- Guides the sprung pin that fixes an arm's angle, and trims the arm's zero by at least 0.2° either way, from behind.
- Datum: front face of the frame's boss; depths run rearward.
- Frame: bore Ø16, 58 mm long, 52.2 mm below the arm's pivot. An M6 set screw comes in from the side at depth 51.5.
- Pin, hardened steel, 52 mm from the pivot: Ø5.99 from depth 6.5 on. Ahead of that it is a cone, loaded 2 mm in front of the datum. A Ø10 collar starts at depth 38.5; the pin draws back 5 mm.
- Behind the collar: a spring, Ø10.4, then a guide plug M12 × 1, 10 mm long, whose head seats at depth 80.
- Load: 610 N sideways on the cone.
- The pin's play may turn the arm by less than 0.02°.
- 60 a year, two per instrument; greased, under a hood.

Everything hangs on the pin's play. Its Ø6 bore is honed to 0.01 mm of play and runs to depth 38, so it guides 31.5 mm of full shank. The cone is loaded 8.5 mm ahead, where the play grows to 0.01 × (1 + 2 × 8.5/31.5) = 0.015 mm, or 0.017° at 52 mm. Half the guide would give 0.023°, too much.

The shank is ground 0.2 mm off the bore's axis. Turning the bush moves the pin 0.2 mm sideways, which is 0.22°. A Ø20 head stops it on the boss and has flats 17 mm across for a spanner.

Behind the guide the bore widens to Ø11 for collar and spring, and ends in the M12 × 1 thread. The set screw presses on this wider part, 13.5 mm behind the guide, so it doesn't pinch the pin.

Phosphor bronze runs well against the hard pin. Bore and thread are turned on one axis.

The part in CadQuery (millimetres):

```python
"""Pin bush. Its shank is eccentric: turned by its flats, it trims the arm's zero on the straight-through beam; a set screw then locks it."""

import cadquery as cq

PILOT = 0.03
BEVEL = 1
BOSS_Y = 92
PIN_D = 6
PIN_BUSH_D = 16
PIN_BUSH_L = 38
PIN_BOSS_Y = 150
PIN_HEAD = 20
PIN_FLATS = (17, 10)
ECCENTRIC = 0.2
GUIDE_Y = 172
GUIDE_M = 12
GUIDE_PITCH = 1
GUIDE_L = 10


def turned(*points):
    """Turned piece with its half section through the points (diameter, z)."""
    section = cq.Workplane("XZ").polyline([(d / 2, z) for d, z in points]).close()
    return section.revolve(360, (0, 0), (0, 1))


def steps(start, *stages):
    """Stepped round that begins at z = start; a stage is (diameter, z of its end)."""
    points = [(0, start)]
    for d, end in stages:
        points += [(d, points[-1][1]), (d, end)]
    return turned(*points, (0, points[-1][1]))


shank, end, (across, flats) = PIN_BOSS_Y - BOSS_Y, GUIDE_Y - BOSS_Y, PIN_FLATS

bush = (
    cq.Workplane("XY")
    .center(0, ECCENTRIC)
    .circle((PIN_BUSH_D - PILOT) / 2)
    .extrude(shank)
    .intersect(turned((0, 0), (PIN_BUSH_D - 2 * BEVEL, 0), (PIN_BUSH_D + 2 * (shank - BEVEL), shank), (0, shank)))
    .union(steps(shank, (PIN_HEAD, end)))
)
sides = (
    cq.Workplane("XY", origin=(0, 0, end))
    .rarray(across + PIN_HEAD, 1, 2, 1)
    .rect(PIN_HEAD, PIN_HEAD)
    .extrude(-flats)
)
bore = steps(0, (PIN_D, PIN_BUSH_L), (GUIDE_M - GUIDE_PITCH, end - GUIDE_L - 2), (GUIDE_M, end))

result = bush.cut(sides).cut(bore)
```
